Twenty of these a year form the sides of an 810 mm high frame that hangs from a gimbal on a flying camera dolly, each carrying 450 N in a downward jerk and, in a sideways one, 50 N·m of fore-and-aft bending at the clamp. Heights count from the frame's lower outer corner: at 0 and 810 mm it meets crossmembers 40 × 60 mm outside with flush faces, mitred at 45° and cut back 35 mm from the corner, where a cap closes the opening, over pairs of inner plates that measure 55.6 mm over both and 35.6 mm wide, with M5 threads 42 and 76 mm from each corner on the centre line and one 23 mm in from both outer faces; a crossbar meets the inner face at 661 mm with two M5 threads 28 mm apart. An 80 mm high clamp grips it, centred at 320 mm, and may slide down 30 mm but no further, and motor leads up to 19 mm across in all leave the inner face at 525 mm.

The inner plates and flush faces call for a 40 × 60 mm box tube with 2 mm walls. Its 56 × 36 mm bore takes the plates with 0.2 mm a side. I saw it from 6061-T6 and mill the ends and holes. A 3 mm wall would block the plates and add about 0.4 kg.

The loads are light for this section: 450 N on 384 mm² is 1.2 MPa, and 50 N·m on a 6,400 mm³ modulus is 8 MPa. Each end is mitred at 45°, with the sharp tip cut back 35 mm from the corner.

The crossbar's screw heads bear inside the inner wall, so nothing stands out there. Two 12 mm holes in the outer wall let the driver in. A 25 mm hole at 525 mm takes a grommet for the leads. At 247 mm a hole for an M3 rivet nut holds a screw, whose head stops the clamp after 30 mm.

The model, in CadQuery:

```python
"""Upright, lying along x: its top toward +x, its outer face at +z, and x = 0 at its middle, 405 mm above the frame's lower outer corner.

FRAME_TOP, FRAME_BOTTOM and the heights ending in _Z count from the clamp's middle, 320 mm above that corner.
"""

import math
import cadquery as cq

CLEAR = {3: 3.4, 4: 4.5, 5: 5.5, 6: 6.6}
RIVET_NUTS, RIVET_SINK = {3: (5.1, 3, 7), 5: (7, 4, 10)}, 0.4  # blind rivet nuts as set: hole, neck, length
TUBE_W, TUBE_D, TUBE_WALL, TUBE_R = 40, 60, 2, 2
FRAME_TOP = 490
FRAME_BOTTOM = -320
FRAME_H = FRAME_TOP - FRAME_BOTTOM
FRAME_MID = (FRAME_TOP + FRAME_BOTTOM) / 2
CORNER_CUT = 35
CORNER_SCREWS = (42, 76)
MITRE_SCREW = 23
CROSSBAR_Z = 341
CROSSBAR_SCREW_Y = 14
CLAMP_STOP_Z = -73  # a screw head ends the clamp's travel 30 down
HARNESS_HOLE = 25
GROMMET_Z = 205
DRIVER_HOLE = 12


def box_tube(length, deep, high, wall):
    bore = cq.Workplane("XY").box(length, deep - 2 * wall, high - 2 * wall)
    return cq.Workplane("XY").box(length, deep, high).edges("|X").fillet(TUBE_R).cut(bore)


def mitre(tube, end):
    """Mitres a tube at the outer corner x = end, cuts the tip back, and drills it for the corner plates."""
    s, top = math.copysign(1, end), TUBE_W / 2
    offcut = (
        cq.Workplane("XZ")
        .polyline([(end - s * u, top - v) for u, v in
                   ((CORNER_CUT, 0), (CORNER_CUT / 2, CORNER_CUT / 2), (TUBE_W, TUBE_W), (0, TUBE_W), (0, 0))])
        .close()
        .extrude(TUBE_D, both=True)
    )
    screws = (
        cq.Workplane("XZ")
        .pushPoints([(end - s * MITRE_SCREW, top - MITRE_SCREW), *[(end - s * u, 0) for u in CORNER_SCREWS]])
        .circle(CLEAR[5] / 2)
        .extrude(TUBE_D, both=True)
    )
    return tube.cut(offcut).cut(screws)


upright = box_tube(FRAME_H, TUBE_D, TUBE_W, TUBE_WALL)
for end in (-FRAME_H / 2, FRAME_H / 2):
    upright = mitre(upright, end)

# The crossbar's screw heads bear inside the wall at -z; the driver comes through the other wall.
crossbar_screws = [(CROSSBAR_Z - FRAME_MID, y) for y in (-CROSSBAR_SCREW_Y, CROSSBAR_SCREW_Y)]
upright = (
    upright
    .faces(">Z").workplane(origin=(0, 0, 0))
    .pushPoints(crossbar_screws).hole(DRIVER_HOLE, TUBE_WALL)
    .faces("<Z").workplane(origin=(0, 0, 0))
    .pushPoints(crossbar_screws).hole(CLEAR[5], TUBE_WALL)
    .faces("<Z").workplane(origin=(0, 0, 0))
    .pushPoints([(GROMMET_Z - FRAME_MID, 0)]).hole(HARNESS_HOLE, TUBE_WALL)
    .faces("<Z").workplane(origin=(0, 0, 0))
    .pushPoints([(CLAMP_STOP_Z - FRAME_MID, 0)])
    .cskHole(RIVET_NUTS[3][0], RIVET_NUTS[3][0] + 2 * RIVET_SINK, 90, TUBE_WALL)
)

result = upright
```
